Inside a drone motor two ball bearings sit in one housing, and something has to keep their inner rings 18.6 mm apart while an end screw clamps the stack on the shaft.

The shaft is 14.99 mm. The lower bearing's inner ring is 19.2 mm outside, the upper one's 20.4 mm; once it runs, the part may touch nothing but these rings and the shaft. Round it the housing's bore is 28.5 mm, from 1.6 mm above the lower ring up to the upper bearing.

The part turns with the shaft. In assembly it is dropped on the lower bearing and shut in by the upper one. The shaft comes last, from above, when nobody can reach the part any more. Damp air gets in. 320 a year.

The awkward moment is assembly: a plain sleeve could slip almost 5 mm sideways in the 28.5 mm bore, and the shaft would land on its end.

So the sleeve has a thin rim, 27.8 mm across and 2 mm thick, near its middle. It lets the part stray by only 0.35 mm, and a 0.5 mm chamfer at the upper end of the bore catches the shaft from there. Once clamped, the rim turns clear of the housing.

The sleeve itself is 19 mm outside, just under the smaller inner ring, so it stays off the seals. Its bore is 15.1 mm and slides on the shaft. The length of 18.6 mm is faced, because it sets the bearings' distance.

It is turned from stainless 303 bar, one side of the rim in each chucking, and doesn't rust in damp air.

CAD program (build123d, mm):

```python
"""Bearing spacer."""

from build123d import *

LEAD_IN = 0.5
BEARING_Z = 29
FLOATING_W = 7
WAVE_Z = 2
PRELOAD = (27.6, 23, 0.3, 1.4)
FLOATING_Z = WAVE_Z + PRELOAD[3]
SPACER_D, SPACER_BORE, SPACER_RIM = 19, 15.1, (27.8, 8, 2)  # the rim keeps the bearing spacer central until the shaft is in


def section(outside, inside=None):
    """Half the section of a turned piece, from its outer and inner lines (radius, z)."""
    inside = inside or [(0, outside[0][1]), (0, outside[-1][1])]
    with BuildSketch(Plane.XZ) as half:
        Polygon(*outside, *inside[::-1], align=None)
    return half.sketch


BEARING_SPACER_L = BEARING_Z - FLOATING_Z - FLOATING_W
SPACER_OUTSIDE = [(SPACER_D / 2, 0), (SPACER_D / 2, SPACER_RIM[1]), (SPACER_RIM[0] / 2, SPACER_RIM[1]), (SPACER_RIM[0] / 2, sum(SPACER_RIM[1:])), (SPACER_D / 2, sum(SPACER_RIM[1:])), (SPACER_D / 2, BEARING_SPACER_L)]
SPACER_INSIDE = [(SPACER_BORE / 2, 0), (SPACER_BORE / 2, BEARING_SPACER_L - LEAD_IN), (SPACER_BORE / 2 + LEAD_IN, BEARING_SPACER_L)]

with BuildPart() as spacer:
    revolve(section(SPACER_OUTSIDE, SPACER_INSIDE), Axis.Z)

result = spacer.part
```
